One half of a small aircraft's V-tail, the right one, is wanted 40 times a year, with about 0.03 m² of area including its movable surface. Take as datum the leading edge where the two halves' mid-planes meet; measure outward and aft. A hollow stub with 0.85 mm walls ends 20 mm out and is open from 7.7 to 74.3 mm aft. The movable surface fills 21 to 241 mm out, behind a hinge line that runs from 85 mm aft at the datum to 79 mm aft at 242 mm out; its 10 × 0.2 mm fabric strip is glued inside the upper skin. The part also houses a 19 × 23.5 × 8 mm servo, its output 44 mm out and 50 mm aft with the arm through the lower face, and a 4 × 22 × 10 mm plug toward the root. Both must be replaceable after assembly. Air load reaches 6 N, centred 140 mm out.

A hollow aerofoil with a servo seat inside would need a split mould and cores, so at this volume I print it whole in PA12 and paint it. Skins and spars are 0.85 mm.

The fin reaches 287 mm out. At the aft edge of the servo's case, where the room is least, it is 10.5 mm thick, which leaves 8.8 mm between the skins for the 8 mm case. Servo and plug enter through a 26.4 × 28.5 mm opening in the lower face, and a clip at the root holds the plug's inner edge.

A 10 mm spigot, 66 mm wide, is glued into the stub. There 6 N × 120 mm bends skins about 8 mm apart with 56 mm² each: under 2 MPa.

Inside, a main spar runs outward from the servo. A closing spar stands 5.5 mm ahead of the hinge line, which leaves room for half the fabric strip, and a rib closes the end of the cut-out. The skins stop 0.6 mm short of the hinge line so that the strip can bend.

The model, in build123d:

```python
"""Right fin. From the brief's datum X runs outward, Y forward (so places aft are negative) and Z up, square to the mid-plane."""

import functools
import math
from types import SimpleNamespace
from build123d import *

SKIN = {1: 0.4, -1: 0.3}
SURFACE_SKIN = 0.4
BOND = 0.2
SHELL = 0.85
SLIP = 0.3
SEAT = 0.15
SNUG = 0.05
ROOT_X, ROOT_Z = 77, 110  # the wing root's leading edge
DIHEDRAL, INCIDENCE = 3, 2
PANEL, ROOT_CHORD = 999, 198
FLAP_END, AILERON_END = 468, 924
TRAILING_SWEEP, TIP_RAKE = 11, 14
EDGE = {side: skin + BOND for side, skin in SKIN.items()}
AFT_SLOPE = {1: 0.2, -1: 0.035}  # the wing's flat aft faces above and below
HINGE_ROOT, HINGE_TIP = -152, -159
HINGE_GAP = 0.6
HINGE_CLOTH = 0.2
COVE = 5.5  # from the hinge line to each closing spar
SURFACES = {"flap": SimpleNamespace(start=1.5, end=FLAP_END - 0.5, side=-1, setback=1, link=113, lean=-30, travel=[-5, 60]),
            "aileron": SimpleNamespace(start=FLAP_END + 0.5, end=AILERON_END - 1, side=1, setback=2.8, link=525, lean=0, travel=[-25, 15])}
WING_SERVO = SimpleNamespace(case=(3.5, 33.5, -22.5, 7.5, 10), arm=14, spline=5, y=42, z=5.8)
TAIL_SERVO = SimpleNamespace(case=(-21.5, -2.5, -5.5, 18, 8), arm=12, spline=4, y=34, z=0)
LUG_X = 18.5
AILERON_EYE = (-3, -7.5)
SERVO_PLUG = (4, 22, 10)
VEE = 36  # each fin above the level
APEX_Y, APEX_Z = -714, 65.5
FIN, FIN_CHORD, FIN_ROOT, RUDDER_END = 287, 130, 20, 242
FIN_LEADING = [(0, 0), (60, -1), (120, -3), (170, -10), (210, -23), (RUDDER_END, -42), (265, -66), (279, -92), (285, -111), (FIN, -120)]
FIN_SWEEP, FIN_RAKE, FIN_EDGE, FIN_SLOPE = 13.5, 8.5, 0.5, 0.066
FIN_ARCS = [(0, 0), (0, 0.026), (0.1, 0.042), (0.26, 0.042), (0.33, 0.042), (0.38, 0.62 * FIN_SLOPE), (0.44, 0.56 * FIN_SLOPE)]
RUDDER_HINGE_ROOT, RUDDER_HINGE_TIP = -85, -79
TAIL_LINK, TAIL_EYE = 45, (-3, -12)
RUDDERVATOR = SimpleNamespace(start=FIN_ROOT + 1, end=RUDDER_END - 0.8, side=1, setback=2, link=TAIL_LINK, travel=[-20, 20])  # the fin's movable surface
TAIL_BAY = (-22.4, 4, -8, 20.5)  # round the servo: x0, x1, y0, y1
TAIL_SEAT_Z, TAIL_PLUG_Y = 2.3, 4.3  # under the servo's seat its plug slides from the bay into the fin's spigot
SPIGOT, SPIGOT_YS = 10, (-74, -8)


def smooth(rows):
    """A function that passes through the rows (station, values...) without overshoot, and runs on straight past the ends."""
    rates = [[(v - u) / (b[0] - a[0]) for u, v in zip(a[1:], b[1:])] for a, b in zip(rows, rows[1:])]
    slopes = [rates[0], *([2 * p * q / (p + q) if p * q > 0 else 0 for p, q in zip(a, b)] for a, b in zip(rates, rates[1:])), rates[-1]]

    def values(s):
        if not rows[0][0] < s < rows[-1][0]:
            k = 0 if s <= rows[0][0] else -1
            return [v + (s - rows[k][0]) * m for v, m in zip(rows[k][1:], slopes[k])]
        k = max(i for i, row in enumerate(rows) if row[0] <= s)
        h = rows[k + 1][0] - rows[k][0]
        t = (s - rows[k][0]) / h
        return [(1 - t) ** 2 * ((1 + 2 * t) * a + t * h * p) + t * t * ((3 - 2 * t) * b + (t - 1) * h * q) for a, b, p, q in zip(rows[k][1:], rows[k + 1][1:], slopes[k], slopes[k + 1])]

    return values


def straight_to(points, *corners):
    """A chain of cubic arcs, carried on by straight lines."""
    points = [Vector(p) for p in points]
    for corner in corners:
        points += [points[-1] + (Vector(corner) - points[-1]) * (k / 3) for k in (1, 2, 3)]
    return points


def arc_through(a, b, c, d):
    """The control points of the cubic arc that passes through four points."""
    return [a, (b * 18 - a * 5 - c * 9 + d * 2) / 6, (c * 18 - d * 5 - b * 9 + a * 2) / 6, d]


def outline(points):
    """The face inside a closed chain of cubic arcs."""
    return Face(Wire([Edge.make_bezier(*points[k:k + 4]) for k in range(0, len(points) - 1, 3)]))


def fair_loft(section, stations):
    """A smooth solid through section(s), a closed chain of cubic arcs; it follows the sections closely between the stations too."""
    section = functools.cache(section)
    faces = [outline(section(s)) for s in (stations[0], stations[-1])]
    for s, t in zip(stations, stations[1:]):
        rails = [arc_through(*points) for points in zip(*(section(u) for u in (s, s + (t - s) / 3, t - (t - s) / 3, t)))]
        faces += [Face.make_bezier_surface(rails[k:k + 4]) for k in range(0, len(rails) - 1, 3)]
    return Solid(Shell(faces))


def frame_at(origin, x_dir, z_dir):
    x, z = Vector(x_dir).normalized(), Vector(z_dir)
    return Location(Plane(Vector(origin), x, z - x * x.dot(z)))


def spot(place, *point):
    return (place * Pos(*point)).position


def way(place, *direction):
    return spot(place, *direction) - place.position


def block(x0, x1, y0, y1, z0, z1, at=Pos()):
    return at * Solid.make_box(x1 - x0, y1 - y0, z1 - z0, Plane((x0, y0, z0)))


UP = (0, 0, 1)
DOWN = (0, 0, -1)
RIGHT = (1, 0, 0)
CUT, KEEP = Mode.SUBTRACT, Mode.INTERSECT
WING = Pos(ROOT_X, 0, ROOT_Z) * Rot(Y=-DIHEDRAL) * Rot(X=INCIDENCE)
TAIL = Pos(0, APEX_Y, APEX_Z) * Rot(Y=-VEE)
fin_leading_edge = smooth(FIN_LEADING)


def foil_side(s, front, rear, arcs, edge, side, wall):
    """One side of an aerofoil from its leading to its trailing edge, lying wall inside the outer face."""
    nose = front(s)[0]
    chord, inset = nose - rear, wall * math.hypot(1, front(s + 0.5)[0] - front(s - 0.5)[0])
    points = [Vector(s, nose - f * chord - inset * max(1 - 4 * f, 0), side * (h * chord + edge - wall) * bool(h)) for f, h in arcs]
    return straight_to(points, (s, rear, side * (edge - wall)))


def foil(sides, rear):
    """A closed section from its two sides, cut off at rear."""
    upper, lower = (straight_to(side[:-3], (side[0].X, rear, side[-1].Z + (side[-4].Z - side[-1].Z) * (rear - side[-1].Y) / (side[-4].Y - side[-1].Y))) for side in sides)
    return straight_to(upper, lower[-1]) + lower[-2::-1]


def trailing_edge(s):
    return -ROOT_CHORD + TRAILING_SWEEP * s / AILERON_END - TIP_RAKE * (max(s - AILERON_END, 0) / (PANEL - AILERON_END)) ** 2


def hinge_y(s):
    return HINGE_ROOT + (HINGE_TIP - HINGE_ROOT) * s / AILERON_END


def aft_point(s, y, side, wall=0.0):
    """A point on one of the wing's flat aft faces, or wall under it."""
    return Vector(s, y, side * (EDGE[side] - wall + AFT_SLOPE[side] * (y - trailing_edge(s))))


def aft_face(side):
    """That face's frame: X along the hinge line, Y forward."""
    root, tip, rear = aft_point(0, HINGE_ROOT, side), aft_point(AILERON_END, HINGE_TIP, side), aft_point(0, -ROOT_CHORD, side)
    return frame_at(root, tip - root, (tip - root).cross(root - rear))


def fin_trailing_edge(u):
    return -FIN_CHORD + FIN_SWEEP * u / RUDDER_END - FIN_RAKE * (max(u - RUDDER_END, 0) / (FIN - RUDDER_END)) ** 2


def rudder_hinge_y(u):
    return RUDDER_HINGE_ROOT + (RUDDER_HINGE_TIP - RUDDER_HINGE_ROOT) * u / RUDDER_END


def fin_point(u, y, side, wall=0.0):
    """A point on one of the fin's flat aft faces, or wall under it."""
    return Vector(u, y, side * (FIN_EDGE - wall + FIN_SLOPE * (y - fin_trailing_edge(u))))


def fin_face(side):
    """That face's frame: X along the hinge line, Y forward."""
    root, tip, rear = fin_point(0, RUDDER_HINGE_ROOT, side), fin_point(RUDDER_END, RUDDER_HINGE_TIP, side), fin_point(0, -FIN_CHORD, side)
    return frame_at(root, tip - root, (tip - root).cross(root - rear))


def wedge(name):
    """A control surface's sizes, with the hinge line, the trailing edge and the flat faces that it is built between."""
    if name == "ruddervator":
        return SimpleNamespace(**vars(RUDDERVATOR), hinge=rudder_hinge_y, edge=fin_trailing_edge, point=fin_point, face=fin_face)
    return SimpleNamespace(**vars(SURFACES[name]), hinge=hinge_y, edge=trailing_edge, point=aft_point, face=aft_face)


def fin_body(start, end, wall=0.0):
    """A length of the fin. With wall: the room inside, as far aft as it is 0.8 high."""
    def section(u):
        rear = fin_trailing_edge(u)
        return foil([foil_side(u, fin_leading_edge, rear, FIN_ARCS, FIN_EDGE, side, wall) for side in (1, -1)], rear + bool(wall) * (wall + 0.4 - FIN_EDGE) / FIN_SLOPE)

    return fair_loft(section, [start, *(u for u, _ in FIN_LEADING[1:] if start < u < end), end])


def bay_place(name):
    """A wing servo's bay: on the lower skin's outer face, where the link crosses the hinge line."""
    return aft_face(-1) * Pos(SURFACES[name].link, 0, 0)


def hinge_place(name):
    """The middle of a hinge strip, at the root. It lies under the thicker of the two skins that it joins."""
    surface = wedge(name)
    return surface.face(surface.side) * Pos(0, 0, -surface.side * ((SURFACE_SKIN if name in SURFACES else SHELL) + SNUG + HINGE_CLOTH / 2))


@functools.cache
def linkage(name):
    """A surface's link on the right: its plane (X along the hinge), the hinge, the servo, its arm, the rod and its length, and the horn's eye."""
    if name == "ruddervator":
        panel, servo, lean, hinge = TAIL, TAIL_SERVO, 0, hinge_place("ruddervator")
        plane = frame_at((TAIL_LINK, rudder_hinge_y(TAIL_LINK), 0), way(hinge, 1, 0, 0), UP)
    else:
        panel, servo, lean, hinge = WING, WING_SERVO, SURFACES[name].lean, hinge_place(name)
        plane = frame_at(spot(bay_place(name), LUG_X, 0, 0), way(hinge, 1, 0, 0), way(bay_place(name), 0, 0, 1)) * Pos(-LUG_X, 0, 0)
    axis = Vector(0, *tuple(spot(plane.inverse(), hinge.position))[1:])
    case = Pos(0, servo.y, servo.z)
    tip = spot(case * Rot(X=lean), 0, 0, -servo.arm)
    eye = {"flap": axis + tip - case.position, "aileron": Vector(0, *AILERON_EYE), "ruddervator": Vector(0, *TAIL_EYE)}[name]
    world = panel * plane
    return SimpleNamespace(plane=plane, eye=eye, hinge=world * Pos(axis), case=world * case, arm=world * case * Rot(X=lean), length=(tip - eye).length,
                           rod=world * frame_at(eye, RIGHT, Vector(RIGHT).cross(tip - eye)))


RUDDER_LINE = frame_at((0, RUDDER_HINGE_ROOT, 0), (RUDDER_END, RUDDER_HINGE_TIP - RUDDER_HINGE_ROOT, 0), UP)
TAIL_SERVO_PLUG = frame_at((TAIL_SERVO.case[0] - SLIP - SERVO_PLUG[2], TAIL_PLUG_Y, 0), DOWN, RIGHT)  # seen from the servo


def tail_servo_place():
    return linkage("ruddervator").plane * Pos(0, TAIL_SERVO.y, 0)


def tail_bay(more=0.0):
    """The opening for a tail servo, in the fin's outer face."""
    x0, x1, y0, y1 = TAIL_BAY
    return block(x0 - more, x1 + more, y0 - more, y1 + more, -10, 0, tail_servo_place())


@functools.cache
def make_fin():
    servo, (x0, x1, y0, y1, _) = tail_servo_place(), TAIL_SERVO.case
    room = fin_body(FIN_ROOT + 2, FIN - 19, SHELL)
    with BuildPart() as hollow:
        add(room)
        add(block(0, RUDDER_END + 1, COVE, COVE + SHELL, -10, 10, RUDDER_LINE), mode=CUT)  # closing spar
        add(block(RUDDER_END, RUDDER_END + SHELL + 0.5, -FIN_CHORD, RUDDER_HINGE_TIP + COVE + SHELL, -10, 10), mode=CUT)  # end rib
        add(block(x1 + 8, 165, y1 - 4, y1 - 4 + SHELL, -10, 10, servo * Rot(Z=-6)), mode=CUT)  # main spar
        add(block(x0, TAIL_BAY[1] + 1, TAIL_BAY[2] - SHELL, TAIL_BAY[3] + SHELL, -10, 10, servo)  # the servo's seat
            - block(x0 - 1, TAIL_BAY[1] + 2, y0 - SEAT, y1 + SEAT, -11, 11, servo) - block(x0 - 1, TAIL_BAY[1] + 2, TAIL_BAY[2], TAIL_BAY[3], -11, TAIL_SEAT_Z, servo), mode=CUT)
    (thick, length, _), holder = (size / 2 + SLIP for size in SERVO_PLUG), servo * TAIL_SERVO_PLUG
    with BuildPart() as clip:  # takes the inner edge of the servo's plug; the servo shuts it in
        add(block(-10, 10, -length - SHELL, length + SHELL, -SLIP - SHELL, 3, holder))
        add(block(-thick, thick, -length, length, -SLIP, 4, holder), mode=CUT)
        add(fin_body(0, FIN_ROOT, 1.5 * SHELL + SEAT), mode=KEEP)
    with BuildPart() as fin:
        add(fin_body(FIN_ROOT, FIN))
        add(fin_body(FIN_ROOT - SPIGOT, FIN_ROOT + 1, SHELL + SEAT) & block(0, 40, *SPIGOT_YS, -10, 10))
        add(hollow.part, mode=CUT)
        add(fin_body(0, FIN_ROOT + 2.5, 2 * SHELL + SEAT) & block(0, 40, SPIGOT_YS[0] + 1, SPIGOT_YS[1] - 1, -10, 10), mode=CUT)
        add(clip.part)
        add(block(0, 300, -80, HINGE_GAP, -10, 10, RUDDER_LINE) & block(0, RUDDER_END, -200, 0, -20, 20), mode=CUT)
        add(tail_bay() - fin_body(FIN_ROOT, TAIL_LINK + 10, SHELL + SNUG), mode=CUT)
    return fin.part


result = make_fin()
```
